A laser welding head hangs out in front of a robot's flange, and its tilt is set by hand. This part holds it. Coordinates (forward, up) are in mm from the flange's centre.

- Bracket face behind it: four M6 threads at (±27, −64) and (±27, −28).
- Head in front: flat side, two M6 threads. One, at (254, −64), is the tilt pivot. The other lies 50 mm from it, at 122° from forward; the head must tilt at least 20° one way and 60° the other from there.
- Hose clamp on the head's side, centred on x = 0: two M6 screws at heights −18 and −58.
- An M8 earth screw near the pivot.
- Load: 2 kg centred at x = 330, accelerated at 50 m/s² in any direction.
- Sideways give at the pivot under 0.1 mm for 20 N.
- Spatter; hands adjust it.
- 200 a year.

Sideways stiffness settles the thickness. The plate is 74 mm high and stands out 227 mm from its last screws to the pivot. At 15.88 mm thick, 20 N bends it 20 × 227³ / (3 × 69,000 × 24,700) = 0.05 mm; at half the thickness it would be 0.37 mm. Strength is no concern: 2 × 60 × 0.30 = 36 N m gives 14 MPa at the screw holes.

I mill it from 6061 plate. A slot 6.35 mm wide follows a 50 mm radius about the pivot, from 34° to 146°. The clamp screw, at 122°, can therefore move 24° one way and 88° the other. The outline runs from x = −42 to 305 and narrows at the front, leaving almost 5 mm outside the slot.

The hose clamp and the earth screw have threads through the plate. Outline and slot edges are broken by 0.5 mm on both faces.

The part in CadQuery (millimetres):

```python
"""Head plate."""

import math
import cadquery as cq

CLEAR = {6: 6.6}
EDGE_BREAK = 0.5

ARM_PLATE_T = 15.88
ARM_PLATE_SCREWS = [(-27, -64), (27, -64), (27, -28), (-27, -28)]
ARM_PLATE = [(-42, -80), (268, -80), (305, -64), (305, -22), (268, -6), (-42, -6)]
TILT_PIVOT = (254, -64)
TILT_RADIUS = 50
TILT_SLOT = (34, 146)
CONTACT_AT = (245, -31)
HOSE_SCREWS = [(0, -18), (0, -58)]
TILT_SLOT_WIDE = 6.35


def around_pivot(radius, angle, along=0):
    """A point at an angle about the tilt pivot, moved along the tangent there."""
    a = math.radians(angle)
    return (
        TILT_PIVOT[0] + radius * math.cos(a) - along * math.sin(a),
        TILT_PIVOT[1] + radius * math.sin(a) + along * math.cos(a),
    )


start, end = TILT_SLOT
middle = (start + end) / 2
half = TILT_SLOT_WIDE / 2
inner, outer = TILT_RADIUS - half, TILT_RADIUS + half

tilt_slot = (
    cq.Workplane("XY")
    .moveTo(*around_pivot(outer, start))
    .threePointArc(around_pivot(outer, middle), around_pivot(outer, end))
    .threePointArc(around_pivot(TILT_RADIUS, end, half), around_pivot(inner, end))
    .threePointArc(around_pivot(inner, middle), around_pivot(inner, start))
    .threePointArc(around_pivot(TILT_RADIUS, start, -half), around_pivot(outer, start))
    .close()
    .extrude(ARM_PLATE_T)
)

plate = cq.Workplane("XY").polyline(ARM_PLATE).close().extrude(ARM_PLATE_T)
plate = plate.edges("|Z").edges(">>X[1]").fillet(30)
plate = plate.edges("|Z and >X").fillet(8)
plate = plate.edges("|Z and <X").fillet(3)
plate = plate.cut(tilt_slot).faces("|Z").edges().chamfer(EDGE_BREAK)

result = (
    plate.faces(">Z")
    .workplane(origin=(0, 0, 0))
    .pushPoints(ARM_PLATE_SCREWS + [TILT_PIVOT])
    .hole(CLEAR[6])
    .pushPoints([CONTACT_AT])
    .hole(8)
    .pushPoints(HOSE_SCREWS)
    .hole(6)
)
```
